- Shows the electrical ratings and warnings of a mains-powered laboratory instrument, on its rear.
- Place: a flat field on a plastic panel, 76 mm wide and 48 mm high, between cooling slots above and at one side and the mains switch or sockets below. No slot may be covered.
- Must stay readable and stuck for the machine's life, under wiping with 70% ethanol and beside warm exhaust air.
- Two on each machine: 6,000 a year.

A printed film is enough here, and ethanol decides which: PET resists it, while paper would soak and smear. Many inks don't resist it even on PET, so the print is covered with a clear PET film, which is counted in the label's thickness. The label is 0.2 mm thick, thin enough that a cloth doesn't catch its edge, and is glued on.

At 63 × 26 mm it leaves room on all sides of the 76 × 48 mm field, so one that is stuck on slightly crooked still covers no slot. The corners have a 3 mm radius, because sharp corners are the first to lift when wiped.

A steel-rule die cuts the outline. The die is cheap, and 6,000 pieces a year don't ask for more.

The model, in OpenSCAD:

```openscad
// Rating label.

$fn = 96;

LABEL_T = 0.2;

w = 63;
h = 26;
r = 3;
t = LABEL_T;

// Rounded rectangle, extruded from the XY plane.
module pad(w, h, r, depth) {
    linear_extrude(depth)
        offset(r)
            square([w - 2 * r, h - 2 * r], center = true);
}

pad(w, h, r, t);
```
